The body of a right-angle worm gearbox, 6,000 a year. Datum: wheel centre; output axis along y, worm axis along x and 62 mm higher, motor at +x.

- Worm bearings: 62 mm seat with shoulder at x 49, 52 mm seat with shoulder at x -43; 3.4 kN thrust on either.
- Motor flange at x 72.5: 62 pilot, four M6 studs on 88 at 45 degrees.
- Front output bearing: 68 seat ending at y -45.53, 9.1 kN; seal 62 x 7, flush at y -56.
- Wheel, 104 across, enters from the rear. Its cover: 110 pilot, face at y 41.5, eight M5 on 120.
- Torque arm in front: spigot 75 from y -53 to -56, eight M8 on 90. Both circles are offset 22.5 degrees.
- M8 bolts at 102 x 76 on base, top and far end; base at most 80 below the datum.
- Oil 56 above the datum, with fill, level and drain ports; 240 W of heat, no fan; light.

All the bearing seats but one belong to this part, so I make it in one piece, closed in front and open at the rear, with no joint across a seat. Aluminium A356 keeps it light and conducts the heat. At 6,000 a year a steel gravity die pays.

A round drum encloses the wheel and a tunnel the worm. Two frames, with faces 47 mm from the middle, carry the M8 holes in pads 8 mm thick; the walls between are set back 1 mm, clear of the cutter. Nuts sit in the frames' open pockets. Two slides shape the channel between the frames, with 1 degree of draft, leaving webs 4.5 mm thick at the middle.

Five fins a side and four below add cooling surface. The base is 72.5 mm below the datum. The level port's centre is at 61, so oil stands at its lower edge, about 56. All three ports are M12 x 1.5. Seats and faces are cast with about 1.4 mm of stock and machined.

The model, in build123d:

```python
"""Housing."""

from functools import cache
from math import cos, pi, radians, sin, tan
from build123d import *

CENTRES = 62  # worm axis over output axis
HALF, TOP = 72.5, 110  # both ends and the base; the top
FRAME_Y, WEB_Y, CHANNEL_Y = 47, 27, 22.5  # a frame's face, its pocket's floor, its back
FOOT, RAIL, CORNER = 8, 4, 6  # frame wall at the bolt pads and between them; corner bevel
PAD_FROM, RELIEF = 36.5, 1  # the walls are set back between the pads
BOLT_D, BOLT_AT, BOLT_Y, BOLT_HIGH = 9, 51, 38, 88  # M8 frame bolts at 102 x 76; top row of the far end
DRUM_R, DRUM_Y, BELLY_R = 64.5, 43, 59  # wheel drum in the pockets, and in the channel
ARM_W, ARM_TO, ARM_R, SLOT_Y = 64, 66, 53, 39  # the cross on the drum; floor of the slots round it
TUNNEL_R, ROOF = 29.5, 98.5
BOSSES = ((44.5, 35), (56, 38))  # start and radius of the steps round the motor-end bearing
FIN_PITCH, FIN_W, FIN_H, FIN_TOP = 13, 3.5, 4, 85
LOW_FIN_PITCH, LOW_FIN_W = 9, 3
GUSSETS, GUSSET_FROM, GUSSET_H = ((-44.5, 44.5), (-67, -58), (58, 67)), 88, 8
WINDOW_W, WINDOW_H, DRAIN_WINDOW = 13, 5.5, 17
NOTCHES, NOTCH_FLOOR, NOTCH_Y = (11, 17), 9, 35  # half widths at the far end and the motor end, and at their floors
TOP_NOTCH = (18, 12, 57.5)  # half widths at the face and the back; height of its floor
STOCK, BLEND, DRAFT, SLIDE_DRAFT = 1.4, 1.5, 2, 1  # on machined faces; in cast corners; degrees
SLOPE = tan(radians(SLIDE_DRAFT))
FACE_Y, FACE_R, FACE_RING_R, FACE_PAD_W = 53, 52.5, 45, 50
SPIGOT_D, SPIGOT_Y = 75, 56
SIDE_CIRCLE, SIDE_N, SIDE_M, SIDE_TAP, SIDE_DRILL = 90, 8, 8, 14, 16.5
COVER_Y = 41.5
COVER_D = 130
OPENING_D = 110
INNER_Y = 31
COVER_CIRCLE = 120
COVER_M = 5
COVER_TAP = 11.5
COVER_DRILL = 13
FLANGE_X = 102
STUD_CIRCLE = 88
STUD_M = 6
STUD_TAP = 16
STUD_DRILL = 17.5
LUG_X = 58.5
THRUST_BEARING, FAR_BEARING, OUT_BEARING = (35, 62, 14), (20, 52, 15), (40, 68, 15)  # 7007 B, 7304 B, 6008
THRUST_X, FAR_X, OUT_Y = 49, -43, 30  # their inner faces
SHOULDER_D, FAR_SHOULDER_D, FAR_SHOULDER_W = 54, 44, 5
OUT_SEAL = (40, 62, 7)
SHIM, END_PLAY = (55, 67.8, 0.5), 0.06  # the front shim is picked to centre the wheel, the rear one for this play; the outer rings slide in H7
SEAT_Y = OUT_Y + OUT_BEARING[2] + SHIM[2] + END_PLAY / 2
PORT_M = 12
PORT_PITCH = 1.5
PORT_BOSS = 21
PORT_TAP = 16
PORT_DRILL = 20
PORT_X = 64
DRAIN_Z = -50.5
BREATHER_X = 33
BREATHER_Z = 96.5
BREATHER_SEAT = 22
LEVEL_X, LEVEL_Y, LEVEL_Z = 39, 38, 61  # at the rear: filled to here, the oil reaches the worm, both its bearings and the input seal
THREADS = {5: (0.8, 4.2), 6: (1, 5), 8: (1.25, 6.8), PORT_M: (PORT_PITCH, 10.5)}  # pitch and tap drill


def circle_of(d, n):
    """n places on a circle, half a step off the axes."""
    return [(d / 2 * cos(2 * pi * (k + 0.5) / n), d / 2 * sin(2 * pi * (k + 0.5) / n)) for k in range(n)]


SIDE_HOLES, COVER_HOLES = circle_of(SIDE_CIRCLE, SIDE_N), circle_of(COVER_CIRCLE, SIDE_N)
STUDS = [(y, CENTRES + z) for y, z in circle_of(STUD_CIRCLE, 4)]
FOOT_BOLTS = [(x, y) for x in (-BOLT_AT, BOLT_AT) for y in (-BOLT_Y, BOLT_Y)]
FAR_BOLTS = [(y, z) for y in (-BOLT_Y, BOLT_Y) for z in (-BOLT_AT, BOLT_AT, BOLT_HIGH)]
NEAR_BOLTS = [(y, -BOLT_AT) for y in (-BOLT_Y, BOLT_Y)]
ON_WORM = Plane((0, 0, CENTRES), x_dir=(0, 0, 1), z_dir=(1, 0, 0)).location
TO_REAR = Plane((0, 0, 0), x_dir=(0, 0, 1), z_dir=(0, 1, 0)).location
TO_FRONT = Plane((0, 0, 0), x_dir=(0, 0, 1), z_dir=(0, -1, 0)).location
LEVEL_PORT = Plane((LEVEL_X, LEVEL_Y, LEVEL_Z), z_dir=(0, 1, 0)).location
UP, DOWN = (Align.CENTER, Align.CENTER, Align.MIN), (Align.CENTER, Align.CENTER, Align.MAX)


def end(x, way=1):
    """A place at x that faces the motor end (1) or the far end (-1)."""
    return Plane((x, 0, 0), x_dir=(0, way, 0), z_dir=(way, 0, 0)).location


def turned(*profile):
    """A solid of revolution about z from its (radius, z) corners; a third size rounds a corner."""
    with BuildPart() as body:
        with BuildSketch(Plane.XZ) as section:
            with BuildLine():
                Polyline(*[corner[:2] for corner in profile], close=True)
            make_face()
            for r, z, radius in [corner for corner in profile if len(corner) == 3]:
                fillet(section.vertices().sort_by_distance((r, z))[0], radius)
        revolve(axis=Axis.Z)
    return body.part


def filled(*profile):
    """The same, solid to the axis."""
    return turned((0, profile[0][1]), *profile, (0, profile[-1][1]))


def tapped(d, tap, drill):
    """A blind tapped hole down from z = 0, with its drill point."""
    core = THREADS[d][1] / 2
    return turned((0, 0), (d / 2, 0), (d / 2, -tap), (core, -tap), (core, -drill), (0, -drill - core * tan(radians(20))))


def drafted(outline, face, foot, angle=DRAFT, edge=0):
    """An outline that is true at z = face and widens toward z = foot; a negative angle narrows it, for a pocket."""
    with BuildPart() as block:
        with BuildSketch(Plane.XY.offset(face)):
            add(outline)
        extrude(amount=foot - face)
        draft([f for f in block.faces() if abs(f.normal_at().Z) < 0.5], Plane.XY.offset(face), angle if face > foot else -angle)
        if edge:
            fillet(block.edges().group_by(Axis.Z)[-1 if angle > 0 else 0], edge)
    return block.part


def patch(x0, x1, y0, y1, corner=0):
    """A rectangle between these bounds."""
    with BuildSketch() as outline:
        with Locations(((x0 + x1) / 2, (y0 + y1) / 2)):
            Rectangle(abs(x1 - x0), abs(y1 - y0))
        if corner:
            fillet(outline.vertices(), corner)
    return outline.sketch


def figure(*corners, corner=0):
    """A polygon, its corners listed anticlockwise."""
    with BuildSketch() as outline:
        Polygon(*corners, align=None)
        if corner:
            fillet(outline.vertices(), corner)
    return outline.sketch


def cross(width, reach, radius, within=0):
    """Four arms on a disc, their ends square, or cut to a circle and rounded."""
    with BuildSketch() as outline:
        Rectangle(width, 2 * reach)
        Rectangle(2 * reach, width)
        Circle(radius)
        if within:
            Circle(within, mode=Mode.INTERSECT)
            fillet(outline.vertices(), 2)
    return outline.sketch


def face_outline():
    """The ring and four pads of a side face."""
    return cross(FACE_PAD_W, DRUM_R, FACE_RING_R, FACE_R)


def side_face(foot):
    """The four pads and the spigot of a side face as cast, along z from the middle of the wheel."""
    with BuildPart() as pads:
        add(drafted(face_outline(), FACE_Y + STOCK, foot))
        add(filled((FACE_RING_R - 1, FACE_Y), (FACE_RING_R - 1, FACE_Y + STOCK), (SPIGOT_D / 2 + STOCK + 0.15, FACE_Y + STOCK, BLEND), (SPIGOT_D / 2 + STOCK, SPIGOT_Y + STOCK)))
    return pads.part


def side_core():
    """What the die's core leaves free in a side wall: bearing and seal seats with stock, and pockets between the threads."""
    seat, seal = (d / 2 - STOCK for d in (OUT_BEARING[1], OUT_SEAL[1]))
    with BuildPart() as core:
        with Locations(Plane.XY.offset(INNER_Y - 1)), PolarLocations(SIDE_CIRCLE / 2, SIDE_N):
            Cone(6.5, 5.8, 13, align=UP)
        fillet(core.edges().group_by(Axis.Z)[-1], 2)
        add(filled((seat + 0.3, INNER_Y - 1), (seat - 0.3, SEAT_Y - STOCK, BLEND), (seal + 0.3, SEAT_Y - STOCK), (seal - 0.1, SPIGOT_Y + STOCK)))
    return core.part


def side_cuts():
    """What is machined off a side wall, outside and inside."""
    r, seat, seal = SPIGOT_D / 2, OUT_BEARING[1] / 2, OUT_SEAL[1] / 2
    with BuildPart() as cuts:
        add(turned((0, INNER_Y - 1), (seat + 0.5, INNER_Y - 1), (seat + 0.5, INNER_Y), (seat, INNER_Y + 0.5), (seat, SEAT_Y), (seal, SEAT_Y),
                   (seal, SPIGOT_Y - 0.5), (seal + 0.5, SPIGOT_Y), (r - 0.5, SPIGOT_Y), (r, SPIGOT_Y - 0.5), (r, FACE_Y),
                   (FACE_R + 2, FACE_Y), (FACE_R + 2, SPIGOT_Y + 2), (0, SPIGOT_Y + 2)))
        with Locations(*[(x, y, FACE_Y) for x, y in SIDE_HOLES]):
            add(tapped(SIDE_M, SIDE_TAP, SIDE_DRILL))
    return cuts.part


def channel_at(x):
    """Half the width of the channel between the frames, which two slides form from both ends."""
    return CHANNEL_Y + abs(x) * SLOPE


@cache
def frame(cross_y):
    """One frame as cast, lying on its back (z is the distance from the middle plane), with all that stands in its pocket."""
    outer, inner, thin = HALF + STOCK - 0.2, HALF - FOOT, HALF - RAIL
    with BuildSketch() as outline:
        add(patch(-outer, outer, -outer, outer + TOP - HALF))
        chamfer(outline.vertices(), CORNER + 2 * (outer - HALF))
        for turn, edge, short in ((0, TOP, 0), (90, HALF, 0), (180, HALF, 0), (270, HALF, 2 * NOTCHES[1] - 14)):
            with Locations(Rot(Z=turn)):
                add(figure((1 + short - PAD_FROM, edge - RELIEF), (PAD_FROM - 1, edge - RELIEF), (PAD_FROM + 2, edge + 2), (short - PAD_FROM - 2, edge + 2)), mode=Mode.SUBTRACT)
    with BuildSketch() as pocket:
        add(patch(-inner, inner, -inner, TOP - FOOT, 4.5))
        add(figure((2 - PAD_FROM, -thin), (PAD_FROM - 2, -thin), (PAD_FROM + 2, -inner + 1), (PAD_FROM + 2, TOP - FOOT - 1), (PAD_FROM - 1.5, TOP - RAIL - 1.5),
                   (1.5 - PAD_FROM, TOP - RAIL - 1.5), (-PAD_FROM - 2, TOP - FOOT - 1), (-PAD_FROM - 2, -inner + 1)))
        add(figure((-thin, 1.5 - PAD_FROM), (1 - inner, -PAD_FROM - 1.5), (inner - 1, -PAD_FROM - 1.5), (thin, 1.5 - PAD_FROM), (thin, NOTCHES[1] + 2), (inner - 1, NOTCHES[1] + 5),
                   (1 - inner, PAD_FROM + 1.5), (-thin, PAD_FROM - 1.5)))
    with BuildSketch() as slots:
        add([patch(-thin - 1, thin + 1, 1 - ARM_W / 2, ARM_W / 2 - 1), patch(1 - ARM_W / 2, ARM_W / 2 - 1, -thin - 1, 0)])
    with BuildSketch() as drum:
        Circle(DRUM_R)
    with BuildPart() as tray:
        add(drafted(outline.sketch, FRAME_Y, CHANNEL_Y - 1, SLIDE_DRAFT))
        add(drafted(pocket.sketch, FRAME_Y, WEB_Y, -DRAFT), mode=Mode.SUBTRACT)
        fillet([e for e in tray.edges().filter_by_position(Axis.Z, WEB_Y - 0.01, WEB_Y + 0.01)], 2)
        # wheel drum, with the cross on it
        add(drafted(drum.sketch, DRUM_Y, WEB_Y - 1, edge=2 if cross_y > DRUM_Y else 0))
        add(drafted(slots.sketch, SLOT_Y, WEB_Y - 1))
        add(drafted(cross(ARM_W, ARM_TO, ARM_R), cross_y, WEB_Y - 1))  # the arms' corners stay square down to the web, so that the die draws
        # worm tunnel, bearing bosses and stud lugs
        (first, small), (second, large) = BOSSES
        with Locations(Plane((0, CENTRES, 0), x_dir=(0, 1, 0), z_dir=(1, 0, 0))):
            add(filled((TUNNEL_R, -inner - 1), (TUNNEL_R, first - 0.5), (small, first), (small, second - 0.3), (large, second), (large, inner + 2)))
        for (_, z), start in zip(STUDS[::2], (LUG_X, first + 2)):
            add(drafted(patch(start, inner + 2, z - 6, z + 6, 2), STUDS[0][0] + 5.5, WEB_Y - 1))
        # five cooling fins, and the gussets under the top rail
        for k in range(-2, 3):
            add(drafted(patch(k * FIN_PITCH - FIN_W / 2, k * FIN_PITCH + FIN_W / 2, CENTRES - 5, FIN_TOP, 1.2), WEB_Y + FIN_H, WEB_Y - 1, 10, edge=1))
        for x0, x1 in GUSSETS:
            with BuildSketch(Plane.XY.offset(WEB_Y - 1)):
                add(patch(x0, x1, GUSSET_FROM - 2, TOP - RELIEF - 1))
            with BuildSketch(Plane.XY.offset(WEB_Y + GUSSET_H)):
                add(patch(x0 + 1, x1 - 1, TOP - RAIL - 1, TOP - RELIEF - 2))
            loft(ruled=True)
        # windows that drain the pockets, and the notches in the thin end walls
        add(drafted(patch(-WINDOW_W / 2, WINDOW_W / 2, ROOF, ROOF + WINDOW_H), WEB_Y + GUSSET_H + 1, CHANNEL_Y - 2, -SLIDE_DRAFT), mode=Mode.SUBTRACT)
        for way, half in zip((-1, 1), NOTCHES):
            corner = figure(*[(way * x, z) for x, z in ((inner - 1, 1 - inner), (inner - 1, DRAIN_WINDOW - inner), (inner - DRAIN_WINDOW, 1 - inner))[::way]], corner=3)
            add(drafted(corner, WEB_Y + 2.5, CHANNEL_Y - 2, -DRAFT), mode=Mode.SUBTRACT)
            with BuildSketch(Plane.YZ.offset(way * (ARM_TO + 1.2))):
                Polygon((-half, FRAME_Y), (-NOTCH_FLOOR, NOTCH_Y), (NOTCH_FLOOR, NOTCH_Y), (half, FRAME_Y), align=None)
            extrude(amount=way * FOOT, mode=Mode.SUBTRACT)
        with BuildSketch(Plane.XZ):
            Polygon((-FLANGE_X, -FRAME_Y), (FLANGE_X, -FRAME_Y), *[(x, channel_at(x)) for x in (FLANGE_X, 0, -FLANGE_X)], align=None)
        extrude(amount=TOP + 5, both=True, mode=Mode.SUBTRACT)
    return tray.part


@cache
def housing_cores():
    """The rooms that the die's steel leaves: wheel chamber, worm tunnel from both ends, and the oil ports."""
    mouth, thrust, far = (d / 2 - STOCK for d in (OPENING_D, THRUST_BEARING[1], FAR_BEARING[1]))
    with BuildPart() as chamber:
        with Locations(TO_FRONT):
            add(filled((mouth, -DRUM_Y), (mouth - (DRUM_Y + INNER_Y) * SLOPE * 0.7, INNER_Y, BLEND)))
            add(side_core())
    shoulder, inboard = FAR_SHOULDER_D / 2, FAR_X + FAR_SHOULDER_W
    near = ON_WORM * filled((shoulder + 1.8, inboard, BLEND), (shoulder + 3.4, THRUST_X - 4), (SHOULDER_D / 2 - 0.2, THRUST_X - 3), (SHOULDER_D / 2, THRUST_X + STOCK),
                            (thrust - 0.3, THRUST_X + STOCK, BLEND), (thrust + 0.2, HALF + 2))
    rear = ON_WORM * filled((far + 0.3, -HALF - 2), (far - 0.2, FAR_X - STOCK, 1), (shoulder + 0.1, FAR_X - STOCK), (shoulder - 0.1, inboard))
    drain = end(PORT_X) * Pos(0, DRAIN_Z) * filled((4.3, 0), (3.4, 14 - PORT_X))
    return chamber.part, near, rear, drain, LEVEL_PORT * filled((4.3, 0), (3.8, -PORT_TAP))


@cache
def housing_casting():
    wide, near = WEB_Y - 1.5, HALF + STOCK
    with BuildPart() as casting:
        # what lies in the channel: belly, tunnel, drain boss and low fins
        with BuildSketch(Plane.XZ):
            Circle(BELLY_R)
            floor = [(x, CENTRES - r - (near - abs(x)) * SLOPE) for x, r in ((-near, TUNNEL_R), (0, TUNNEL_R), (0, BOSSES[1][1]), (near, BOSSES[1][1]))]
            Polygon(*floor, *[(x, ROOF - abs(x) * SLOPE) for x in (near, 0, -near)], align=None)
        extrude(amount=wide, both=True)
        with Locations(end(PORT_X) * Pos(0, DRAIN_Z)):
            add(filled((PORT_BOSS / 2, 0), (PORT_BOSS / 2 + PORT_X * SLOPE, -PORT_X)))
        for k in range(4):
            y = (k - 1.5) * LOW_FIN_PITCH
            with Locations(end(0, -1)):
                add(drafted(patch(y - LOW_FIN_W / 2, y + LOW_FIN_W / 2, -ARM_TO, -NOTCH_FLOOR * 3), BELLY_R - 1, 0, SLIDE_DRAFT))
        with Locations(Plane.XZ):
            add(front_frame())
        add(mirror(Plane.XZ * frame(DRUM_Y), Plane.XZ, mode=Mode.PRIVATE))
        with Locations(LEVEL_PORT):
            add(filled((PORT_BOSS / 2, 0), (PORT_BOSS / 2 + 0.5, wide - LEVEL_Y)))
        for core in housing_cores():
            add(core, mode=Mode.SUBTRACT)
    return casting.part


def front_frame():
    """The front frame carries the closed side face, and a notch with a small boss in its top arm."""
    wide, narrow, floor = TOP_NOTCH
    with BuildPart() as front:
        add(frame(FRAME_Y))
        with BuildSketch(Plane.XY.offset(FRAME_Y)):
            add(patch(-wide, wide, floor, ARM_TO + 2))
        with BuildSketch(Plane.XY.offset(SLOT_Y)):
            add(patch(-narrow, narrow, floor + 0.5, ARM_TO + 2))
        loft(ruled=True, mode=Mode.SUBTRACT)
        with BuildSketch() as step:
            add(patch(0.5 - wide, wide - 0.5, 0, floor + 1))
            Circle(ARM_R, mode=Mode.SUBTRACT)
        add(drafted(step.sketch, FRAME_Y, FRAME_Y - 3, -DRAFT), mode=Mode.SUBTRACT)
        with Locations(Plane((0, FACE_R - 2, FRAME_Y - 13), z_dir=(0, 1, 0))):
            add(filled((12.7, 0), (12.7, floor - FACE_R + 1.8), (0.1, floor - FACE_R + 2.6)))
        add(side_face(FRAME_Y - 1))
    return front.part


@cache
def make_housing():
    seat = THRUST_BEARING[1] / 2
    with BuildPart() as housing:
        add(housing_casting())
        with Locations((0, 0, (TOP - HALF) / 2)):  # pads and flange seat milled
            Box(2 * HALF, 3 * HALF, HALF + TOP, mode=Mode.INTERSECT)
        with Locations(TO_FRONT):
            add(side_cuts(), mode=Mode.SUBTRACT)
        with Locations(TO_REAR):  # seat of the cover
            add(filled((OPENING_D / 2, INNER_Y - 1), (OPENING_D / 2, COVER_Y - 1), (OPENING_D / 2 + 1, COVER_Y), (COVER_D / 2 + 0.5, COVER_Y), (COVER_D / 2 + 0.5, FRAME_Y)), mode=Mode.SUBTRACT)
            with Locations(*[(x, y, COVER_Y) for x, y in COVER_HOLES]):
                add(tapped(COVER_M, COVER_TAP, COVER_DRILL), mode=Mode.SUBTRACT)
        with Locations(ON_WORM):  # both worm seats, in line
            add(filled((seat, THRUST_X), (seat, HALF - 1), (seat + 1, HALF)), mode=Mode.SUBTRACT)
            add(filled((FAR_BEARING[1] / 2 + 0.5, -HALF), (FAR_BEARING[1] / 2, 0.5 - HALF), (FAR_BEARING[1] / 2, FAR_X)), mode=Mode.SUBTRACT)
        with Locations(*[end(HALF) * Pos(y, z) for y, z in STUDS]):
            add(tapped(STUD_M, STUD_TAP, STUD_DRILL), mode=Mode.SUBTRACT)
        with Locations(*[Pos(x, y, TOP) for x, y in FOOT_BOLTS], *[Pos(x, y, -HALF) * Rot(X=180) for x, y in FOOT_BOLTS],
                       *[end(-HALF, -1) * Pos(y, z) for y, z in FAR_BOLTS], *[end(HALF) * Pos(y, z) for y, z in NEAR_BOLTS]):
            Cylinder(BOLT_D / 2, FOOT + 1.5, align=DOWN, mode=Mode.SUBTRACT)
        with Locations(end(PORT_X) * Pos(0, DRAIN_Z), LEVEL_PORT):
            add(tapped(PORT_M, PORT_TAP, PORT_DRILL), mode=Mode.SUBTRACT)
        with Locations((BREATHER_X, 0, BREATHER_Z)):
            Cylinder(BREATHER_SEAT / 2, ROOF - BREATHER_Z, align=UP, mode=Mode.SUBTRACT)
            Cylinder(PORT_M / 2, PORT_TAP, align=DOWN, mode=Mode.SUBTRACT)
    return housing.part


result = make_housing()
```
